Each side panel of a hospital robot is a curved ABS skin with an inside radius of 232 mm. This bracket joins it to the frame, once at its foot and once near its top, on both sides of the robot: 1,200 brackets a year.

- Fixing points at both levels: 203 mm out from the curve's centre line and 70 mm to front and rear of the middle.
- At the foot, two screw heads stand up, 8.5 mm wide and 5 mm high. The panel is lowered over them blind.
- Near the top, two M6 bolts with 14.2 mm flanges clamp the bracket down on a deck.
- Panels are formed, so allow about 2 mm of sideways adjustment at the bolts.
- Worst load: 200 N downward on a cord peg fixed to the panel.
- No fastener may show outside.

No visible fastener means glue, and ABS on ABS bonds well. I cut a rib from 10 mm ABS sheet on a CNC router, with an outer edge that follows the skin at 231.85 mm radius. That leaves 0.15 mm for the adhesive. A laser won't do: it melts and chars ABS this thick, and the fumes contain hydrogen cyanide.

At 180 mm long, the rib carries both fixing points and offers about 185 × 10 = 1,850 mm² of bond. If one rib took the whole 200 N, the glue would see 0.11 MPa in shear.

Both levels can share one part. A 10 mm hole slips over an 8.5 mm screw head, and gives an M6 bolt 2 mm of play all round while its 14.2 mm flange still covers the edge. The 10 mm thickness swallows the 5 mm heads. A 1.5 mm countersink underneath finds them when the panel comes down blind.

The inner corners are rounded to 8 mm.

CAD program (build123d, mm):

```python
"""Bulge cleat."""

import functools
from build123d import *

BULGE = 236
WALL = 4
CLEAT_T = 10
CLEAT_HOLE = 10
CLEAT_LEAD = 1.5
GLUE = 0.15
BULGE_CLEAT = (203, 70)
BULGE_CLEAT_L = 180
UP = (0, 0, 1)
DOWN = (0, 0, -1)
UNDER = (Align.CENTER, Align.CENTER, Align.MAX)
CUT, KEEP = Mode.SUBTRACT, Mode.INTERSECT
SIDES = (-1, 1)


def at(x=0, y=0, z=0, way=UP, turn=0):
    """A place whose z points along way. Where that is level, its y points up."""
    across = (1, 0, 0) if way in (UP, DOWN) else Vector(UP).cross(Vector(way))
    return Plane((x, y, z), across, way).location * Rot(0, 0, turn)


def span(x, y, mode=Mode.ADD):
    with Locations((sum(x) / 2, sum(y) / 2)):
        Rectangle(abs(x[1] - x[0]), abs(y[1] - y[0]), mode=mode)


def discs(d, points, mode=CUT):
    with Locations(*points):
        Circle(d / 2, mode=mode)


def drilled(d, depth, places):
    with Locations(*places):
        Cylinder(d / 2, depth, align=UNDER, mode=CUT)


def seat(d, depth, place, lead=0.5):
    """A bore with a lead-in."""
    drilled(d, depth, [place])
    with Locations(place):
        Cone(d / 2, d / 2 + lead, lead, align=UNDER, mode=CUT)


@functools.cache
def make_bulge_cleat():  # a rib with two holes, glued to a side shell at x = 0
    reach = BULGE - WALL - BULGE_CLEAT[0]
    with BuildPart() as cleat:
        with BuildSketch() as shape:
            span((-reach - 10, 1), both(BULGE_CLEAT_L))
            discs(2 * (BULGE - WALL - GLUE), [(WALL - BULGE, 0)], KEEP)
            fillet(shape.vertices().group_by(Axis.X)[0], 8)
        extrude(amount=CLEAT_T)
        for side in SIDES:
            seat(CLEAT_HOLE, CLEAT_T, at(-reach, side * BULGE_CLEAT[1], 0, DOWN), CLEAT_LEAD)
    return cleat.part


def both(size):
    return -size / 2, size / 2


result = make_bulge_cleat()
```
